In a brush drive this gear passes the motion from the motor's pinion to a larger gear, at about 5,200 rpm, in grease. It runs on a fixed 2 mm pin through a sintered bush, 5 mm outside and 5 mm long, between thrust faces 6.2 mm apart. Both mating gears are nylon, of module 0.7 and 20° pressure angle: an 11-tooth pinion with +0.3 profile shift at 11.06 mm, and a 33-tooth gear with −0.3 shift at 18.34 mm, whose teeth lie 0.2 to 3.6 mm from the lower face. The motor is to turn 20/11 times as fast as this gear. A blocked brush puts 7.3 N on the teeth at each mesh. Yearly need: 100,000.

The speed ratio to the 11-tooth pinion asks for 20 teeth. Both centre distances then come out right with no profile shift on this gear.

Acetal runs well against nylon, and better than nylon on itself. An idler's teeth are bent both ways, but the load is low: 7.3 N / (3.4 × 0.7 × 0.3) = 10 MPa at the root.

The tooth ring is 3.4 mm wide, level with the larger gear. A hub of 8.4 mm carries on past it, because the bush is longer than the teeth. The bush is pressed in with 0.08 mm of interference over 2.8 mm, easing to 0.04 mm toward the mouth, against a shoulder 0.8 mm thick. In all the gear is 5.8 mm long, which leaves 0.4 mm of end play. It is injection moulded in a wire-cut tooth ring, with its gate on the hub clear of the thrust face.

CAD program (CadQuery, mm):

```python
"""Idler gear. The fastest gear on a pin: it runs on a sintered bush. The lower thrust face lies at z = 3.7."""

import math
import cadquery as cq


def polar(r, angle):
    return (r * math.cos(math.radians(angle)), r * math.sin(math.radians(angle)))


DRAFT = 0.6
LAND = 2.8  # the part of a seat or journal that has no draft
BACKLASH = 0.16
STAGES = [(0.5, 34), (0.6, 38), (0.7, 33), (0.8, 29)]  # module and teeth of four gears; the third is the larger gear that meshes with this one
MID = (3.9, 7.3)
GEAR_PIN = 2
IDLER_BUSH, IDLER_TOP = (5, 5), 9.7
IDLER_TEETH = 20


def gear_plan(plane, module, teeth):
    """Involute teeth of 20 degrees, the first along +x."""
    pitch, angle = module * teeth / 2, math.radians(20)
    base, tip, root = pitch * math.cos(angle), pitch + module, pitch - module * 1.25
    involute = lambda a: math.tan(a) - a
    start = (math.pi / 2 - BACKLASH / 2) / teeth + involute(angle)
    half = lambda r: math.degrees(start - involute(math.acos(min(base / r, 1))))
    middle = base + 0.45 * (tip - base)
    step = 360 / teeth

    plan = plane.moveTo(*polar(base, -half(base)))
    for k in range(teeth):
        a = k * step
        plan = (
            plan.threePointArc(polar(middle, a - half(middle)), polar(tip, a - half(tip)))
            .lineTo(*polar(tip, a + half(tip)))
            .threePointArc(polar(middle, a + half(middle)), polar(base, a + half(base)))
            .lineTo(*polar(root, a + half(base)))
            .lineTo(*polar(root, a + step - half(base)))
        )
        if k < teeth - 1:
            plan = plan.lineTo(*polar(base, a + step - half(base)))
    return plan.close()


def turned(points):
    """A profile of (r, z) revolved about the z axis."""
    return cq.Workplane("XZ").polyline(points).close().revolve(360, (0, 0), (0, 1))


d, length = IDLER_BUSH
bottom, top = MID

gear = gear_plan(cq.Workplane("XY", origin=(0, 0, bottom)), STAGES[2][0], IDLER_TEETH).extrude(top - bottom)
boss = cq.Workplane("XY", origin=(0, 0, top)).circle((d + 3.4) / 2).extrude(IDLER_TOP - top)

# A bore that keeps its size along a land at its inner end, and opens toward the bottom
r = (d - 0.08) / 2
end = bottom + length
knee = end - LAND
mouth = r + (knee - bottom) * math.tan(math.radians(DRAFT))
seat = turned([(0, end), (r, end), (r, knee), (mouth, bottom), (0, bottom)])

# The chamfer at its mouth
size = 0.3
lead_in = turned([
    (0, bottom),
    (d / 2 + size, bottom),
    (d / 2 - 0.1, bottom + size + 0.1),
    (0, bottom + size + 0.1),
])

pin_hole = cq.Workplane("XY").circle((GEAR_PIN + 0.6) / 2).extrude(IDLER_TOP + 1)

result = gear.union(boss).cut(seat).cut(pin_hole).cut(lead_in)
```
